The last pinion of a micro servo turns on a fixed 1.0 mm hardened pin held in a deck at z = 0 and a cover at z = 8.85 mm. It drives a 29-tooth output wheel of module 0.3, 20°, shifted -0.6, at 5.55 mm centres and z = 5.75 to 8.65, with a ratio of 29:8 and a tooth force of 68 N at stall.

A 1.4 mm wide wheel, fixed to it at z = 4.05 to 5.45, brings in up to 95 N mm; its bore has 2.5 mm lands and four keys shaped to gaps between pinion teeth. Below, the pinion rests on another gear at z = 2.2, and 0.1 mm total float is wanted. A neighbouring cup, 6.4 mm across, turns 5.1 mm away up to z = 3.75. Play on the pin shows directly at the servo's arm. Quantity: 20,000 a year, greased.

The pin is the slender member here, so the pinion is 6.55 mm long, well beyond its teeth. A plain 1.6 mm collar reaches down 1.85 mm below the wheel. The side loads then enter the pin near the deck and cover instead of near mid-span.

Eight teeth, shifted +0.6 against undercutting, cover the output wheel's full width. Below them, the teeth are turned down to 2.52 mm; the wheel presses onto these stubs, and its keys fit the gaps. A short top collar takes end contact.

16MnCr5 is turned, hobbed and case-hardened for the 68 N mesh. The root circle leaves 0.49 mm round the 1.025 mm bore. That bore is kept close to limit play and is sized before hardening. I estimate only 0.008 mm clearance at the tight limit after hardening and pressing, so each gear must be checked for free running.

The model, in CadQuery:

```python
"""Third pinion. Origin in its lower end, 2.2 mm above the deck; the constants' heights are the servo's own, with the deck at 16.5."""

import math
import cadquery as cq

CEILING = 25.35
DECK_TOP = 16.5
HOOD_TOP = 19.25
STAGES = [(0.3, 7, 27, 0.04), (0.3, 7, 27, 0.03), (0.3, 7, 27, 0.025), (0.3, 8, 29, 0.015)]
PRESSURE_ANGLE, SHIFT, TOPPING = 20, 0.6, 0.2
PIN_D = 1
SECOND_PIN_D = 0.8
BORE_PLAY, PRESS = (0.03, 0.03, 0.025), 0.02  # before the wheels are pressed on; the third gear's play shows at the horn, the others' is geared down
END_PLAY, WHEEL_GAP = 0.1, 0.3  # all the float on a pin, and the room between wheels that pass over each other
WHEEL_W, WHEEL_BORE = (0.7, 0.9, 1.4), (2, 2, 2.5)  # first, second and third wheel
CUP_WEB = 0.8
COLLAR_D, COLLAR, TOP_COLLAR = 1.6, 0.2, 0.1  # each pinion ends in plain round thrust collars
SEAT_L = (WHEEL_W[0], CUP_WEB, WHEEL_W[2])
FIRST_WHEEL_Z = DECK_TOP + COLLAR
SECOND_WHEEL_Z = FIRST_WHEEL_Z + WHEEL_W[0] + WHEEL_GAP
CUP_H = HOOD_TOP + COLLAR + CUP_WEB - SECOND_WHEEL_Z
THIRD_WHEEL_Z = SECOND_WHEEL_Z + CUP_H + WHEEL_GAP
OUTPUT_Z = THIRD_WHEEL_Z + WHEEL_W[2] + WHEEL_GAP
POST_Z = OUTPUT_Z
PINION_Z = (DECK_TOP, HOOD_TOP, SECOND_WHEEL_Z + WHEEL_W[1] + END_PLAY)
PINION_L = (PINION_Z[2] - DECK_TOP, POST_Z - END_PLAY - HOOD_TOP, CEILING - END_PLAY - PINION_Z[2])
COLLAR_L = (COLLAR, COLLAR, THIRD_WHEEL_Z - PINION_Z[2])  # the third's reaches down, so that its load enters the pin near the deck


def polar(radius, angle):
    return radius * math.cos(math.radians(angle)), radius * math.sin(math.radians(angle))


def tip_d(module, teeth, shift):
    """Pinions are topped, so that their shifted teeth keep a land."""
    return module * (teeth + 2 + 2 * shift - (2 * TOPPING if shift > 0 else 0))


def pinion_of(stage):
    """Module, teeth, shift and backlash. The wheel takes all the backlash of a mesh."""
    return STAGES[stage][0], STAGES[stage][1], SHIFT, 0


def gear_outline(module, teeth, shift, backlash):
    """Involute spur teeth, the first one on +x."""
    alpha = math.radians(PRESSURE_ANGLE)
    base, tip, root = module * teeth / 2 * math.cos(alpha), tip_d(module, teeth, shift) / 2, module * (teeth / 2 - 1.25 + shift)
    middle = (3 * base + tip) / 4

    def flank(radius, side, turn):
        roll = math.acos(min(base / radius, 1))
        half = (math.pi / 2 + 2 * shift * math.tan(alpha) - backlash / module) / teeth + math.tan(alpha) - alpha - math.tan(roll) + roll
        return polar(radius, turn + side * math.degrees(half))

    outline = cq.Workplane("XY").moveTo(*flank(root, -1, 0))
    for tooth in range(teeth):
        turn = 360 * tooth / teeth
        outline = outline.lineTo(*flank(base, -1, turn))
        for start, end in ((base, middle), (middle, tip)):
            outline = outline.threePointArc(flank((3 * start + 2 * end) / 5, -1, turn), flank(end, -1, turn))
        outline = outline.threePointArc(polar(tip, turn), flank(tip, 1, turn))
        for start, end in ((middle, tip), (base, middle)):
            outline = outline.threePointArc(flank((3 * start + 2 * end) / 5, 1, turn), flank(start, 1, turn))
        outline = outline.lineTo(*flank(root, 1, turn))
        outline = outline.threePointArc(polar(root, turn + 180 / teeth), flank(root, -1, turn + 360 / teeth))
    return outline.close()


def pinion_bore(gear):
    return (PIN_D, SECOND_PIN_D, PIN_D)[gear] + BORE_PLAY[gear]


gear = 2


def turning(diameter, z, length):
    """What is turned off to leave this diameter."""
    return cq.Workplane("XY", origin=(0, 0, z)).circle(WHEEL_BORE[gear]).circle(diameter / 2).extrude(length)


result = (
    gear_outline(*pinion_of(gear + 1))
    .extrude(PINION_L[gear])
    .cut(turning(WHEEL_BORE[gear] + PRESS, 0, COLLAR_L[gear] + SEAT_L[gear]))
    .cut(turning(COLLAR_D, 0, COLLAR_L[gear]))
    .cut(turning(COLLAR_D, PINION_L[gear] - TOP_COLLAR, TOP_COLLAR))
    .faces(">Z")
    .workplane(origin=(0, 0, 0))
    .hole(pinion_bore(gear))
)
```
